- Drives the rubber track of a mine robot; 80 a year, plus spares.
- The track has steel-edged openings, 31 mm long and 24 mm wide, every 60 mm. Its cords lie 6.6 mm outside its inner face.
- The shaft turns at 150 rpm, and the track must run at 1.5 m/s or more. Peak torque is 340 N m.
- It sits on a hub with a 55.94 mm seat, against a flange with six M8 clearance holes on a 78 mm circle.
- With those screws out it must turn freely on the seat, for towing.
- A suspension arm swings to within 125 mm of the axis.
- Coal and stone grind between teeth and track.

More teeth give more speed, and the arm sets the limit. Thirteen, with teeth 12 mm high, would reach 129.5 mm and hit it. Twelve give 12 × 0.06 × 150 / 60 = 1.8 m/s and a tip radius of 120 mm. The track's inner face then rests on a root radius of 108 mm, which puts the cords on the pitch circle of 114.6.

Wear, not strength, chooses the material: 340 / 0.1146 = 2,970 N bends one tooth to only about 12 MPa. Wear plate of 450 HB comes hard, can be laser-cut, and needs no heat treatment afterwards. At 20 mm thick it fits the 24 mm openings. The teeth taper from 30 to 14 mm, to enter and leave freely.

Six windows take out 2.2 kg and leave spokes of at least 13.8 mm. The 56 mm bore runs on the hub's seat, and six tapped M8 holes take the torque.

The part in CadQuery (millimetres):

```python
"""Sprocket."""

import math
import cadquery as cq

SPROCKET_ROOT = 108
SPROCKET_TIP = 120
SPROCKET_TEETH = 12
TOOTH_FOOT, TOOTH_TOP, SPOKE_WINDOW = 30, 14, (74, 44, 14)
PLATE_T = 20
SPROCKET_BORE = 56
SPROCKET_PCD = 78


def polar(r, degrees):
    return r * math.cos(math.radians(degrees)), r * math.sin(math.radians(degrees))


def circle_of(pcd, count, start=45):
    return [polar(pcd / 2, start + k * 360 / count) for k in range(count)]


SPROCKET_HOLES = circle_of(SPROCKET_PCD, 6, 30)

radius, width, arc = SPOKE_WINDOW

# toothed outline
pitch_angle = 360 / SPROCKET_TEETH
foot_angle = math.degrees(math.asin(TOOTH_FOOT / 2 / SPROCKET_ROOT))
top_angle = math.degrees(math.atan2(TOOTH_TOP / 2, SPROCKET_TIP))
top_radius = math.hypot(SPROCKET_TIP, TOOTH_TOP / 2)

outline = cq.Workplane("XY").moveTo(*polar(SPROCKET_ROOT, -foot_angle))
for k in range(SPROCKET_TEETH):
    a = k * pitch_angle
    outline = (
        outline.lineTo(*polar(top_radius, a - top_angle))
        .lineTo(*polar(top_radius, a + top_angle))
        .lineTo(*polar(SPROCKET_ROOT, a + foot_angle))
        .threePointArc(
            polar(SPROCKET_ROOT, a + pitch_angle / 2),
            polar(SPROCKET_ROOT, a + pitch_angle - foot_angle),
        )
    )
sprocket = outline.close().extrude(PLATE_T / 2, both=True)

# windows between the spokes
inner, outer = radius - width / 2, radius + width / 2
x, y = polar(radius, arc / 2)
dx, dy = polar(width / 2, arc / 2 + 90)
window = (
    cq.Workplane("XY")
    .moveTo(*polar(inner, -arc / 2))
    .threePointArc((inner, 0), polar(inner, arc / 2))
    .threePointArc((x + dx, y + dy), polar(outer, arc / 2))
    .threePointArc((outer, 0), polar(outer, -arc / 2))
    .threePointArc((x + dx, -y - dy), polar(inner, -arc / 2))
    .close()
    .extrude(PLATE_T, both=True)
)
for k in range(6):
    sprocket = sprocket.cut(window.rotate((0, 0, 0), (0, 0, 1), k * 60))

# bore, with a chamfer of 0.5 at each face
reach = SPROCKET_BORE / 2 + 1
sprocket = (
    sprocket.faces(">Z").workplane(origin=(0, 0, 0))
    .hole(SPROCKET_BORE)
    .edges("%CIRCLE")
    .edges(cq.selectors.BoxSelector((-reach, -reach, -PLATE_T), (reach, reach, PLATE_T), boundingbox=True))
    .chamfer(0.5)
)

# M8 through the plate
sprocket = (
    sprocket.faces(">Z").workplane(origin=(0, 0, 0))
    .pushPoints(SPROCKET_HOLES)
    .hole(8)
)

result = sprocket
```
